A robot's tool tilts about an axis y through the wrist centre, held between two side plates at y = −86 and y = 127. This piece bridges them in front of the wrist and carries the tool's gear: at x = 150, a 170 mm case with a 72 mm spigot, eight M8 on 152 mm and an 8 mm pin at y = 76, z = 0. A small shaft parallel to y, at x = 128, drives that gear through mitre gears in oil; its bearings are 28 mm outside and fill y = −86 to −50, and a seal 24 mm outside, at y = −49 to −45, keeps the oil from them. The wrist's round head, 101 mm in radius, turns close behind. When tilted 122.5° the piece must also clear the wrist's neck, 55 mm in radius about the forearm's axis. The tool weighs 210 kg, with its centre 305 mm ahead of the gear's face and 200 mm beside. 30 a year.

The back face sits at x = 104, which clears the head by 3 mm. The height at the front follows the 170 mm gear: 172 mm. A plain rectangle of that size would strike the neck, as its rear corner would pass only 41 mm from the forearm's axis. So I bevel the back from 86 mm half-height at x = 128 down to 48 mm at x = 104. Both corners then pass at about 62 mm, 7 mm clear.

The section is the same all along y, so the piece is sawn from bevelled bar and milled; no pattern is needed. 7075 keeps weight off the far end of the arm and holds threads well.

The 72 mm bore stops 3 mm short of the back, which closes the oil room. The cross shaft's bearings go in from the −y end. Six M10 threads and two pin holes take the side plate at y = 127, where the drive comes in, and four M8 the other.

The part in build123d (millimetres):

```python
"""Swing housing."""

import math
from collections import namedtuple
from build123d import *

PITCH = {3: 0.5, 4: 0.7, 5: 0.8, 6: 1, 8: 1.25, 10: 1.5, 12: 1.75, 16: 2, 20: 2.5, 24: 3}
OIL_THREAD, TAPER_THREAD = (16, 1.5), (10, 1)  # DIN 908 and DIN 906
SNUG = 0.02
LEAD_IN = 0.5
DRILL_POINT = 118
WRIST_MODULE = 2
A5_L = 80
A5_Y = 50
SIDE_TEETH = (20, 44)
CROSS_BEARINGS = (50, 78)
CROSS_SEAT, PINION_SEAT, TUBE_SEAT, TRUNNION_SEAT = (d - SNUG for d in (28, 35, 47, 58))  # press fits for bearings 6001, 6003, 6005 and 6809
CROSS_SEAL = (16, 24, 4)
CROSS_X = WRIST_MODULE * sum(SIDE_TEETH)
SWING_X, SWING_HALF, SWING_Y = (104, 150), (48, 86), (-86, A5_Y + A5_L - 3)
A6_PILOT = 72
WAYS = {"+X": (1, 0, 0), "-X": (-1, 0, 0), "+Y": (0, 1, 0), "-Y": (0, -1, 0), "+Z": (0, 0, 1), "-Z": (0, 0, -1)}
Holes = namedtuple("Holes", "way points d depth kind blind pitch", defaults=(None, False, None))
Seat = namedtuple("Seat", "way points d height bore boss mouth", defaults=(0, 0, 0))
Groove = namedtuple("Groove", "way points d width land")
Flat = namedtuple("Flat", "way points along length width height corner")


def facing(way, at=(0, 0, 0)):
    """A way is one of the six names, or a radial direction."""
    return Plane(origin=at, z_dir=WAYS.get(way, way), x_dir=(0, 0, 1) if way not in WAYS else (0, 1, 0) if "X" in way else (1, 0, 0))


def polar(r, angle):
    return r * math.cos(math.radians(angle)), r * math.sin(math.radians(angle))


def spread(axis, centre, offsets):
    """Points about a centre, in the plane across that axis."""
    x, y, z = centre
    return [{"X": (x, y + u, z + v), "Y": (x + u, y, z + v), "Z": (x + u, y + v, z)}[axis] for u, v in offsets]


def ring(axis, centre, d, count, start=0.0, skip=()):
    return spread(axis, centre, [polar(d / 2, (k + start) * 360 / count) for k in range(count) if k not in skip])


def shifted(points, way, by):
    return [tuple(Vector(p) + Vector(WAYS.get(way, way)) * by) for p in points]


def fit(way, points, d, height, bore=0):
    """A seat with a lead-in, for a bearing, seal or spigot."""
    return Seat(way, points, d, height, bore, mouth=height)


def dowel_holes(way, d, *points):
    return Holes(way, list(points), d, d + 4, "ream", True)


def pitch_of(holes):
    return holes.pitch or PITCH.get(holes.d, 0)


def drill_size(holes):
    return {"tap": round(holes.d - pitch_of(holes) + 0.01, 1), "ream": holes.d - 0.3, None: holes.d}[holes.kind]


def drill_depth(holes):
    """To the end of the full diameter."""
    return holes.depth + (2 * pitch_of(holes) if holes.kind == "tap" else 0)


def point_length(d):
    return d / 2 / math.tan(math.radians(DRILL_POINT / 2))


def turned(profile, on=Plane.XY):
    """A solid of revolution from (radius, height) corners; a third number rounds that corner."""
    return on * Solid.revolve(Plane.XZ * outline(profile), 360, Axis.Z)


def outline(points):
    face = Face(Wire.make_polygon([(p[0], p[1], 0) for p in points]))
    for p in points:
        if len(p) > 2:
            face = face.fillet_2d(p[2], [min(face.vertices(), key=lambda v: math.hypot(v.X - p[0], v.Y - p[1]))])
    return face


def prism(points, z0, z1, on=Plane.XY):
    return on * Solid.extrude(Pos(0, 0, z0) * outline(points), (0, 0, z1 - z0))


def oblong(w, h, r, x=0, y=0):
    return [(x + a * w / 2, y + b * h / 2, r) for a, b in ((-1, -1), (1, -1), (1, 1), (-1, 1))]


def remove(*solids):
    add(list(solids), mode=Mode.SUBTRACT)


def machine(*features):
    """Cuts holes, seats and flats from the part that is being built."""
    cutters = []
    for f in features:
        if isinstance(f, Flat):
            places = [Plane(origin=p, z_dir=WAYS[f.way], x_dir=WAYS[f.along]) for p in f.points]
            cutters += [prism(oblong(f.length, f.width, min(f.corner, f.width / 2 - 0.001)), 0, f.height, on) for on in places]
            continue
        if isinstance(f, Groove):
            clear = f.land / 2 + math.copysign(0.1, f.land - f.d)
            profile = [(f.d / 2, 0), (clear, 0), (clear, f.width), (f.d / 2, f.width)]
        elif isinstance(f, Seat):
            wall = lambda r, lead: [(r, 0), (r, f.mouth - LEAD_IN), (r + lead, f.mouth)] + [(r + lead, f.height)] * (f.height > f.mouth) if f.mouth and lead else [(r, 0), (r, f.height)]
            profile = wall(f.d / 2, 0 if f.boss else LEAD_IN) + wall(f.boss / 2, -LEAD_IN if f.boss else 0)[::-1]
        else:
            r, deep = drill_size(f) / 2, drill_depth(f)
            mouth = [(f.d / 2 + LEAD_IN, 0), (f.d / 2, -LEAD_IN)] if f.kind == "ream" else [(f.d / 2, 0)]
            tip = [(r, -f.depth)] * bool(f.kind) + [(r, -deep)] * (f.kind == "tap") + [(0, -deep - point_length(2 * r))]
            profile = [(0, 0), *mouth, (f.d / 2, -f.depth), *(tip if f.blind else [(0, -f.depth)])]
        cutter = turned(profile)
        cutters += [facing(f.way, p) * cutter for p in f.points]
    if cutters:
        remove(*cutters)


def oil_port(way, depth, *points, thread=OIL_THREAD):
    return Holes(way, list(points), thread[0], depth, "tap", thread == TAPER_THREAD, thread[1])


def oil_ways(ports, depth):
    return [*ports, *[Holes(port.way, port.points, 8, depth) for port in ports]]


CHEEK_TAPS = Holes("+Y", [(x, SWING_Y[1], s * z) for x, z in ((118, 14), (136, 36), (136, 62)) for s in (-1, 1)], 10, 20, "tap", True)
CHEEK_DOWELS = dowel_holes("+Y", 10, *[(117, SWING_Y[1], z) for z in (-46, 46)])
A6_CASE_DOWEL = dowel_holes("+X", 8, (SWING_X[1], 76, 0))
SWING_OIL_TAPS = [oil_port(way, 10, *shifted([(CROSS_X + 10, 0, 0)], way, SWING_HALF[1]), thread=TAPER_THREAD) for way in ("+Z", "-Z")]
GEAR_PLATE_TAPS = Holes("-Y", [(x, SWING_Y[0], s * z) for x, z in ((115, 34), (134, 52)) for s in (-1, 1)], 8, 18, "tap", True)
A6_CASE_TAPS = Holes("+X", ring("X", (SWING_X[1], 0, 0), 152, 8, 0.5), 8, 16, "tap", True)
SWING_PROFILE = [(SWING_X[0], -SWING_HALF[0]), (CROSS_X, -SWING_HALF[1]), (SWING_X[1], -SWING_HALF[1]), (SWING_X[1], SWING_HALF[1]), (CROSS_X, SWING_HALF[1]), (SWING_X[0], SWING_HALF[0])]
SWING_CUTS = [fit("+X", [(SWING_X[0] + 3, 0, 0)], A6_PILOT, SWING_X[1] - SWING_X[0] - 3), fit("-Y", [(CROSS_X, -CROSS_BEARINGS[0], 0)], CROSS_SEAT, -CROSS_BEARINGS[0] - SWING_Y[0]),
              Holes("-Y", [(CROSS_X, -CROSS_BEARINGS[0], 0)], CROSS_SEAL[1], 18, "ream"), CHEEK_TAPS, CHEEK_DOWELS, GEAR_PLATE_TAPS, A6_CASE_TAPS, A6_CASE_DOWEL, *oil_ways(SWING_OIL_TAPS, 52)]

with BuildPart() as part:
    add(prism(SWING_PROFILE, -SWING_Y[1], -SWING_Y[0], Plane.XZ))
    machine(*SWING_CUTS)

result = part.part
```
